This upright, on the left as seen from the front, carries one end of a cross-beam and hides the cable loom. x runs outward from its inner face, y rearward from mid-depth, z up from its foot.

- Base, at the inner face: M6 slot nuts at y −40, 0, 40, z 19 and 99; 4 mm pins, 5 proud, at y ±51, z 88.
- Beam: like pins at y −11, z 374 and 440; M4 threads at y −20 and −45, z 362.5 and 451.5.
- Beam's rear cover: M4 threads at (13, 451.5), (49, 451.5), (49, 362.5).
- Belt-tightening M4 screw: y 0, z 407, its head within reach from outside.
- Front cover: M4 screws at x 19.5, z 392 and 422.
- Lid: M4 screws at x 18, y ±56, z 456.
- Push-in plugs, for 12 mm holes in a 4 mm wall, close any access holes on the outside.
- Loom, 20 x 13 mm: in at y 22, z 59, out at y 22, z 407, both through 28 mm bushes.

Sideways load at the beam: 60 N. 300 a year.

A tall piece with a cable duct inside is an extrusion: 6063, 27 x 120 mm, cut to 456 mm and milled.

Two hollows 18 mm deep run its length. The rear one, 58 mm wide, takes the loom through two 28 mm holes in the inner wall. Solid metal stays at y −20, −45 and 49, where most of the long beam and cover screws pass. The cover screw at y 13 crosses the rear hollow instead: the 2 N m usual for M4 pulls with about 2.5 kN, which stresses the 4 mm outer wall to over 200 MPa and, as 6063 yields at about 170, would bend it for good. So this one is tightened to 0.5 N m only, for a quarter of that stress, and threadlocker keeps it from working loose.

The M6 screws clamp only the 5 mm inner wall. Their heads go in through 12 mm holes from outside, and the belt screw is reached the same way. Each pair of pins gets one round hole and one slot along the line between them, so a small error in their distance doesn't stop assembly.

Bent in its thin direction, the section has about 160,000 mm⁴. 60 N acting 308 mm above the upper screws moves it 0.05 mm. The sawn ends are chamfered 0.25 mm for the hands.

CAD program (CadQuery, mm):

```python
"""Left column. Here y runs to the front, against the brief's y; hand = -1 turns the signs."""

import math
import cadquery as cq

PITCH = {3: 0.5, 4: 0.7, 5: 0.8, 6: 1.0}  # ISO metric coarse
CLEARANCE = {3: 3.4, 4: 4.5, 5: 5.5, 6: 6.6}
COUNTERSINK = 2.24  # ISO 10642 head over thread diameter
EDGE_BREAK = 0.25  # on cut edges that a hand meets
DOWEL_D, DOWEL_L, DOWEL_IN, DOWEL_PAST = 4, 12, 7, 1  # ISO 2338, pressed so far into one piece; each hole is reamed so far past the pin
DOWEL_SLOT, DOWEL_SLOT_DEEP = (6, 4.03), DOWEL_L - DOWEL_IN + DOWEL_PAST  # the other piece has a hole for one pin of each pair and this slot for the second
FOOT_H = 15
BASE_W = 450
SLOT_Z = (22, 102)
HARNESS_Y, HARNESS_Z, HARNESS_D = 446, 62, 28  # way from the base into the left column
COLUMN_T, COLUMN_D, COLUMN_L, COLUMN_Y, COLUMN_Z = 27, 120, 456, 424, FOOT_H + 3
COLUMN_WALLS, COLUMN_HOLLOWS = (5, 4), ((-39.5, -25.5), (-14.5, 43.5))  # inner and outer wall; hollows from front to rear
COLUMN_BOLT_STEP, COLUMN_BOLT_HOLE = 40, 12
COLUMN_DOWEL_STEP, COLUMN_DOWEL_Z = 102, 91
COLUMN_TOP = COLUMN_Z + COLUMN_L
CAP_SCREWS = ((18, -56), (18, 56))
SLIDE_W = 98
SLIDE_PORTS = [(side * 44.5, h) for side in (-1, 1) for h in (13, 38)]
BEAM_DOWELS = [(side * 33, 4) for side in (-1, 1)]
COVER_BACK = 53
COVER_SCREWS = 30
JACK_H = -7
BEAM_Z = COLUMN_TOP - SLIDE_W / 2
BEAM_BACK_Y = COLUMN_Y - COLUMN_D / 2 + COVER_BACK
X_COVER_SCREW_U = 244.5
REAR_COVER_PORTS = ((44.5, -20), (44.5, -56), (-44.5, -56))


def grid(dx, dy, x=0, y=0):
    """The corners of a rectangle, or the ends of a line, about x, y."""
    return [(x + i, y + j) for i in sorted({-dx / 2, dx / 2}) for j in sorted({-dy / 2, dy / 2})]


def row(count, step):
    return [(k - (count - 1) / 2) * step for k in range(count)]


COLUMN_BOLTS = [(y, FOOT_H + z - COLUMN_Z) for y in row(3, COLUMN_BOLT_STEP) for z in SLOT_Z]
BEAM_SCREWS, REAR_COVER_SCREWS, BEAM_PINS = ([(BEAM_BACK_Y - h - COLUMN_Y, BEAM_Z + a - COLUMN_Z) for a, h in spots] for spots in (SLIDE_PORTS, REAR_COVER_PORTS, BEAM_DOWELS))
SIDE_DOWELS = grid(COLUMN_DOWEL_STEP, 0, COLUMN_Y, COLUMN_DOWEL_Z)
COLUMN_DOWELS = [(y - COLUMN_Y, FOOT_H + z - COLUMN_Z) for y, z in SIDE_DOWELS], BEAM_PINS  # at the foot, and at the beam


def tap(work, spots, size, depth):
    """A blind thread over its tapping hole."""
    return work.pushPoints(spots).cboreHole(size - PITCH[size], size, depth, depth + 2 * PITCH[size])


def hole_and_slot(work, pair, deep=DOWEL_SLOT_DEEP):
    """Slips over two pins whatever their distance: the hole places the piece, the slot squares it. The face's normal points into the piece."""
    (x0, y0), (x1, y1) = pair
    angle = math.degrees(math.atan2(y1 - y0, x1 - x0))
    work = work.pushPoints([(x0, y0)]).circle(DOWEL_D / 2).cutBlind(deep)
    return work.pushPoints([(x1, y1)]).slot2D(*DOWEL_SLOT, angle).cutBlind(deep)


def column_blank(hand):
    """Solid webs stand where the beam's screws pass; a hand of -1 lays out the hollows for a y that runs to the front."""
    blank = (
        cq.Workplane("XY")
        .moveTo(COLUMN_T / 2, 0)
        .rect(COLUMN_T, COLUMN_D)
        .extrude(COLUMN_L)
        .edges("|Z")
        .fillet(1)
    )
    x0, x1 = COLUMN_WALLS[0], COLUMN_T - COLUMN_WALLS[1]
    for front, rear in COLUMN_HOLLOWS:
        hollow = (
            cq.Workplane("XY")
            .moveTo((x0 + x1) / 2, hand * (front + rear) / 2)
            .rect(x1 - x0, rear - front)
            .extrude(COLUMN_L)
            .edges("|Z")
            .fillet(1.5)
        )
        blank = blank.cut(hollow)
    return (
        blank.copyWorkplane(cq.Workplane("XY"))
        .pushPoints(grid(0, 84))  # two grooves inside, fine lines outside
        .rect(3, 3)
        .cutBlind(COLUMN_L)
        .pushPoints(grid(0, 62, COLUMN_T) + grid(0, COLUMN_D, 18))
        .polygon(4, 0.8 * math.sqrt(2))
        .cutBlind(COLUMN_L)
    )


X_JACK = (BEAM_BACK_Y - JACK_H - COLUMN_Y, BEAM_Z - COLUMN_Z)  # in the left column, under a plug


def handed(hand, spots):
    return [(hand * y, z) for y, z in spots]


hand = -1

inner = cq.Workplane("YZ")
outer = cq.Workplane("YZ", origin=(COLUMN_T, 0, 0))
top = cq.Workplane("XY", origin=(0, 0, COLUMN_L))
front = cq.Workplane("ZX", origin=(0, -hand * COLUMN_D / 2, 0))

piece = column_blank(hand).faces("|Z").edges().chamfer(EDGE_BREAK)

piece = (
    piece.copyWorkplane(outer)
    .pushPoints(COLUMN_BOLTS)
    .cboreHole(CLEARANCE[6], COLUMN_BOLT_HOLE, COLUMN_T - COLUMN_WALLS[0])
    .pushPoints(handed(hand, BEAM_SCREWS + REAR_COVER_SCREWS))
    .cskHole(CLEARANCE[4], COUNTERSINK * 4, 90)  # the cover screw that crosses the loom's hollow takes 0.5 N m only, with threadlocker
    .pushPoints(handed(hand, [X_JACK]))
    .cboreHole(CLEARANCE[4], COLUMN_BOLT_HOLE, COLUMN_T - COLUMN_WALLS[0])
)

piece = piece.copyWorkplane(inner)
for pair in COLUMN_DOWELS:
    piece = hole_and_slot(piece, handed(hand, pair))
piece = (
    piece.pushPoints([(COLUMN_Y - HARNESS_Y, FOOT_H + HARNESS_Z - COLUMN_Z), (COLUMN_Y - HARNESS_Y, BEAM_Z - COLUMN_Z)])
    .circle(HARNESS_D / 2)
    .cutBlind(COLUMN_WALLS[0])
)

piece = tap(piece.copyWorkplane(top), CAP_SCREWS, 4, 9)
piece = tap(piece.copyWorkplane(front), grid(COVER_SCREWS, 0, BEAM_Z - COLUMN_Z, X_COVER_SCREW_U - BASE_W / 2), 4, 9)

result = piece
```
